On each side of a standing wheelchair an arm swings the upper frame from sitting to standing. This is the arm's load-carrying member.

- Pivots 468 mm apart. It turns 48 degrees about the front one.
- At each end it straddles a 12 mm plate whose bushes bring it to 14 mm. The plate's eye has a 15 mm radius, and the plate runs on past it to a second pivot 40 to 48 mm away.
- The pivot bolts have plain shanks, 10 mm in diameter and 20 mm long, which must bear on both sides of the plate.
- A thin tubular cover is held from below by two M4 screws, 130 mm from each pivot.
- Worst pull 8 kN, when an armrest is overloaded at its front; pushes are much smaller.
- Play at the pivots shows as sway at the user's head.

Yearly need: 1,000.

Eight kilonewtons of pull and hardly any push call for little metal between the pivots, but good bearing at the ends. I saw the bar from 30 × 20 × 3 box tube in 6061-T6 and mill a fork into each end. This gives two cheeks without welding, which would soften the metal just where it is loaded.

The slot is 14.5 mm wide, for 14 mm of plate and bush flanges. It takes away the top and bottom walls for 42 mm beyond the pivot, so the plate can pass through to its second pivot while the bar swings.

The cheeks are 2.75 mm thick. Beside the hole they keep 2 × 20 × 2.75 = 110 mm², which is 73 MPa. Inside the holes' chamfers the bolt bears on 2.25 mm of each, with 8,000 / 45 = 178 MPa, still under yield. Both cheeks are reamed to 10 mm in line, to keep play down, and the ends are rounded to 15 mm.

The 3 mm wall is thin for a thread, so the cover's screws get countersunk 6 mm holes for M4 rivet nuts.

The model, in CadQuery:

```python
"""Lift bar. The front pivot is the origin, x runs to the rear one, and +y is the underside."""

import cadquery as cq

LEAD_IN = 0.5  # chamfer at the outer ends of the pin holes
RIVET_NUT, RIVET_HEAD = {4: (6, 10, 4.5), 5: (7, 12, 5.5)}, 1  # hole, length and thread; height of the countersunk head
ARM_L = 468
BAR_H = 30
BAR_W = 20
BAR_WALL = 3
FORK_GAP = 14.5
FORK_DEPTH = 42
FORK_R = 5.5
PIN_D = 10
COVER_SCREWS = (130, ARM_L - 130)


def box_tube(h, w, wall, length):
    """Box section along x, h along y and w along z, with rounded ends about x = 0 and x = length."""
    bore = cq.Workplane("XY").center(length / 2, 0).box(length + 2 * h, h - 2 * wall, w - 2 * wall)
    return (
        cq.Workplane("XY")
        .center(length / 2, 0)
        .slot2D(length + h, h)
        .extrude(w / 2, both=True)
        .cut(bore)
    )


def forked_bar(h, length):
    """A box tube with a pin hole and a fork at each end"""
    pivots = [(0, 0), (length, 0)]
    forks = (
        cq.Workplane("XY")
        .pushPoints(pivots)
        .box(2 * FORK_DEPTH, 2 * h, FORK_GAP)
        .edges("|Y")
        .fillet(FORK_R)
    )
    return (
        box_tube(h, BAR_W, BAR_WALL, length)
        .cut(forks)
        .faces(">Z")
        .workplane(origin=(0, 0, 0))
        .pushPoints(pivots)
        .hole(PIN_D)
        .faces(">Z or <Z")
        .edges(cq.selectors.RadiusNthSelector(0))
        .chamfer(LEAD_IN)
    )


# countersunk holes for blind rivet nuts
rivet_d = RIVET_NUT[4][0]
result = (
    forked_bar(BAR_H, ARM_L)
    .copyWorkplane(cq.Workplane("ZX", origin=(0, BAR_H / 2, 0)))
    .pushPoints([(0, x) for x in COVER_SCREWS])
    .cskHole(rivet_d, rivet_d + 2 * RIVET_HEAD, 90, depth=BAR_WALL)
)
```
